- Surrounds the beam in an electron microscope's objective lens. It holds two electrodes and two coils whose crossed fields steer secondary electrons sideways to a detector.
- Datum: the floor of a recess in the lens pole, on the beam axis. The recess is 40 mm across and 4 mm deep; a 16 mm bore continues below.
- All four items are centred 26 mm up, at 90° to each other, like facing like.
- Electrodes: grids 13 mm across and 0.5 mm thick, 24.6 mm apart. Each lies on an insulating ring of 13.9 mm outside, 11.8 mm bore and 0.8 mm thickness. Electrons leave through one grid.
- Coils: 13.9 mm across, 5 mm thick, 23 mm apart.
- The detector's ring, at +10 kV, comes within 26 mm of the axis on one side. The roof is 61 mm up.
- The beam must see earthed metal, and no bare insulator that could charge. The coils' field must reach it.
- High vacuum; negligible load; 100 a year.

Crossed fields work only if the electrodes and coils face each other squarely about the beam, so one turned body locates all four. Stainless 304L is conductive, clean in vacuum and practically non-magnetic, so it earths the surroundings and lets the coils' field through.

- The foot is 39.9 mm across and 4 mm thick, and centres the body in its recess. The 16 mm bore continues the pole's.
- Four flat-bottomed seats of 14 mm are milled 11.5 mm from the axis. They take the 13.9 mm rings and coils and set both spacings.
- Behind each electrode an 11 mm window opens to the beam. Its edge stands 0.4 mm inside the insulating ring's bore, so the ring is mostly hidden from the beam; whether it still charges up is to be tested. The coil seats stay closed by 3.5 mm of metal.
- The body is 30 mm across, which leaves 11 mm to the detector's ring: 10/11 = 0.9 kV/mm on average.
- At 38 mm high, it has 5 mm of metal above the seats.

The model, in build123d:

```python
"""Field filter."""

from math import cos, radians, sin
from build123d import *

X = (1, 0, 0)
Z = (0, 0, 1)
HERE = Location()
ADD = Mode.ADD
CUT = Mode.SUBTRACT


def polar(r, angle, z=0):
    return r * cos(radians(angle)), r * sin(radians(angle)), z


def several(one):
    return list(one) if isinstance(one, (list, tuple)) else [one]


def frame(at, way=Z, across=None):
    """A place whose z axis points along way."""
    return Plane(origin=at, z_dir=way, x_dir=across or (X if abs(Vector(way).Z) > 0.999 else Vector(Z).cross(Vector(way)))).location


def radial(angle, z, r=0, rise=0):
    """A place r from the beam whose z axis points away from it, with y upward."""
    return frame(polar(r, angle, z), polar(cos(radians(rise)), angle, sin(radians(rise))))


COIL_SEAT = 14
FILTER_AXIS = 26
FILTER_GAP = 23
FILTER_D, FILTER_H, FILTER_BORE, FILTER_FOOT, FILTER_WINDOW = 30, 38, 16, (40, 4), 11


def rod(d, z0, z1, at=HERE, mode=ADD):
    with Locations(*[p * Pos(0, 0, (z0 + z1) / 2) for p in several(at)]):
        Cylinder(d / 2, abs(z1 - z0), mode=mode)


def bore(d, z0, z1, at=HERE):
    rod(d, z0, z1, at, CUT)


def outline(points):
    """A sketch through corners (u, v) or rounded corners (u, v, radius)."""
    with BuildSketch() as sketch:
        Polygon(*[p[:2] for p in points], align=None)
        for u, v, r in (p for p in points if len(p) == 3):
            fillet(sketch.vertices().sort_by_distance((u, v, 0))[0], r)
    return sketch.sketch


def turned(points, at=HERE, mode=ADD):
    """A profile (r, z) revolved about the z axis of a place."""
    revolve(at * Plane.XZ.location * outline(points), Axis(at.position, Plane(at).z_dir), mode=mode)


ELECTRODE_SEATS, FILTER_COIL_SEATS = ([radial(a, FILTER_AXIS, FILTER_GAP / 2) for a in pair] for pair in ((0, 180), (90, 270)))

eye, foot, step = FILTER_BORE / 2, FILTER_FOOT[0] / 2 - 0.05, FILTER_FOOT[1]
with BuildPart() as carrier:
    turned([(eye, 0), (foot, 0), (foot, step), (FILTER_D / 2, step), (FILTER_D / 2, FILTER_H), (eye, FILTER_H)])
    bore(COIL_SEAT, 0, 8, ELECTRODE_SEATS + FILTER_COIL_SEATS)
    bore(FILTER_WINDOW, -FILTER_GAP / 2, 0, ELECTRODE_SEATS)

result = carrier.part
```
